Design the mounting panel for the control terminals of a breaker bay. It is fitted out and wired on the bench, then lowered into the bay from above and fixed from outside the walls.

It stands between two walls 415 mm apart, from the compartment's floor to the bay's top, 151 mm higher. Measured from the left wall and the floor, 4 mm rivets hold:
- the DIN rail, 86 mm up, at 38, 138, 238 and 338 mm
- the upper wiring duct, 137.5 up, at 35.5 and 223
- the lower duct, 14 up, at 224.5 and 349.5
- a tie saddle, 19 up, at 118

The walls have holes for 4 mm rivets 26 and 136 mm up, 12 mm behind the panel's face, and end 20 mm behind it. The floor's own flanges begin 30 mm behind it.

Devices and ducts weigh about 1.2 kg, and plugs are pulled by hand. The earth terminal has its own wire to the tank. Indoors; 2,000 a year.

The panel arrives fully wired, so its fixings must be reachable without touching the wiring. A 20 mm flange bent back at each side lies against the wall and takes two 4 mm rivets from outside. The flanges end level with the walls and stay 10 mm clear of those on the compartment's floor. Top and bottom edges are left plain, so that the panel can be lowered straight down. At the full 415 mm between the walls it would jam, as the paint adds 0.1 to 0.2 mm. So it is 414 mm wide, which leaves 0.8 to 0.9 mm in all once it is painted; the rivets then draw flanges and walls together.

For 1.2 kg of devices, 1.5 mm sheet is enough: the side flanges stiffen the panel upright, and the DIN rail, riveted at four points 100 mm apart, stiffens it across. All rivet holes are 4.2 mm and cut with the blank, so rail, ducts and saddle need no marking out.

The steel is DC01, which bends easily but would rust if left bare, so the panel is powder coated after bending. The paint does not harm the earthing, because the earth terminal is wired to the tank directly.

CAD program (CadQuery, mm):

```python
"""Terminal panel.

x runs to the right and y up from the breaker's cam shaft, which lies 253 right of the left wall and 249 below
the compartment's floor. z = 0 is the panel's face; the flanges run back to z = -20.
"""

import cadquery as cq

BAY_TOP = 400
PLAY = 0.5  # at each side wall, so that the painted panel can be lowered in
LEFT, RIGHT = -253 + PLAY, 162 - PLAY  # outer faces of the flanges; the side walls stand at -253 and 162
SHEET = 1.5
TOP_RAIL = (231.5, 247.5, 22)
RIVET_HOLE = 4.2
ROOF = TOP_RAIL[1]
PANEL = 5  # the face's place in the bay's depth; taken off again below, as the part is drawn from its face
PANEL_RIVETS = [(275, PANEL - 12), (385, PANEL - 12)]
FLANGE = 20
DIN_UP = 335
DIN_SCREWS_X = [-215 + 100 * k for k in range(4)]
DUCT_W = 25
UPPER_DUCT, LOWER_DUCT = (-242.5, -5, BAY_TOP - DUCT_W / 2 - 1), (-53.5, 121.5, ROOF + SHEET + DUCT_W / 2 + 1.5)  # ends and middle
DUCT_RIVETS = [(x, up) for left, right, up in (UPPER_DUCT, LOWER_DUCT) for x in (left + 25, right - 25)]
PANEL_SADDLE = (-135, 268)

width, height = RIGHT - LEFT, BAY_TOP - ROOF - SHEET

# Sheet bent at an inside radius of one thickness
inside = (
    cq.Workplane("XY", origin=(LEFT + SHEET, ROOF + SHEET, -FLANGE))
    .box(width - 2 * SHEET, height, FLANGE - SHEET, centered=False)
    .edges("|Y and >Z")
    .fillet(SHEET)
)
panel = (
    cq.Workplane("XY", origin=(LEFT, ROOF + SHEET, -FLANGE))
    .box(width, height, FLANGE, centered=False)
    .edges("|Y and >Z")
    .fillet(2 * SHEET)
    .cut(inside)
)

# Rounds the outer corners of the flanges
panel = panel.edges("|X and <Z").fillet(2)

face_holes = (
    cq.Workplane("XY")
    .pushPoints([(x, DIN_UP) for x in DIN_SCREWS_X] + DUCT_RIVETS + [PANEL_SADDLE])
    .circle(RIVET_HOLE / 2)
    .extrude(-SHEET)
)
flange_holes = (
    cq.Workplane("YZ", origin=(LEFT, 0, 0))
    .pushPoints([(up, h - PANEL) for up, h in PANEL_RIVETS])
    .circle(RIVET_HOLE / 2)
    .extrude(width)
)

result = panel.cut(face_holes).cut(flange_holes)
```
